In a robot's wrist an air cylinder turns the tool through a short link, and this fork joins its rod to that link; 300 a year. The link's eye is 8 mm thick with a 7 mm outer radius and turns on a 6 mm pin, 18 mm long, swinging up to 19 degrees to one side; the rod ends in an M6 thread 7.5 mm long, its shoulder 16 mm above the pin's axis. It works between two cheeks 40 mm apart and passes up to 563 N of push and 484 N of pull at every cycle.

A fork loads the pin from both sides, so the rod isn't bent along the pin. Across the pin it is: the tilted link pushes it sideways with up to 563 x tan 19° ≈ 194 N, which at the shoulder, 16 mm higher, makes 3.1 N m. The M6 thread shouldn't bear that alone, so the fork is screwed hard against the shoulder of the 12 mm rod, with about 6 N m and threadlocker. The slot is 8.2 mm wide, which gives the link 0.2 mm of play, and ends 8 mm above the pin, 1 mm clear of the eye. It is open front and back, so the link can swing.

The body is 18 mm wide, the pin's own length, and 14 mm deep. That leaves two prongs of 4.9 mm. Bearing pressure under the pin is 563 / (2 x 4.9 x 6) ≈ 10 MPa, low enough for 6061. The pin is pressed in by 0.02 mm and stands still in the aluminium; the link turns on it.

Above the slot there are 8 mm of M6 thread, enough for the rod's 7.5 mm. The lower corners are rounded to 6 mm. It is milled from a block and anodised, with the pin's bore masked.

The part in FreeCAD (millimetres):

```python
"""Wrist clevis."""

import FreeCAD as App
import Part
from FreeCAD import Vector

PRESS = 0.02
LEAD_IN = 0.4
LINK_T = 8
EYE_R = 7
CLEVIS_W, CLEVIS_H, LINK_PIN_D, FORK_PLAY = 18, 16, 6, 0.2
X = Vector(1, 0, 0)
Z = Vector(0, 0, 1)


def slab(x0, x1, y0, y1, z0, z1):
    return Part.makeBox(x1 - x0, y1 - y0, z1 - z0, Vector(x0, y0, z0))


clevis = slab(-CLEVIS_W / 2, CLEVIS_W / 2, -EYE_R, EYE_R, -EYE_R, CLEVIS_H)
lower_edges = [e for e in clevis.Edges
               if abs(e.CenterOfMass.x) < 0.01 and abs(e.CenterOfMass.z + EYE_R) < 0.01
               and abs(e.Length - CLEVIS_W) < 0.01]
clevis = clevis.makeFillet(EYE_R - 1, lower_edges)
clevis = clevis.cut(slab(-(LINK_T + FORK_PLAY) / 2, (LINK_T + FORK_PLAY) / 2, -EYE_R, EYE_R, -EYE_R, EYE_R + 1))

# Fitting hole, with a lead-in at the mouth
pin_r = (LINK_PIN_D - PRESS) / 2
mouth = Vector(-CLEVIS_W / 2, 0, 0)
clevis = clevis.cut(Part.makeCylinder(pin_r, CLEVIS_W, mouth, X))
clevis = clevis.cut(Part.makeCone(pin_r + LEAD_IN, pin_r - LEAD_IN, 2 * LEAD_IN, mouth, X))

# Threads are plain, at their major diameter.
clevis = clevis.cut(Part.makeCylinder(6 / 2, CLEVIS_H - EYE_R - 1, Vector(0, 0, CLEVIS_H), -Z))

result = clevis
Part.show(result)
```
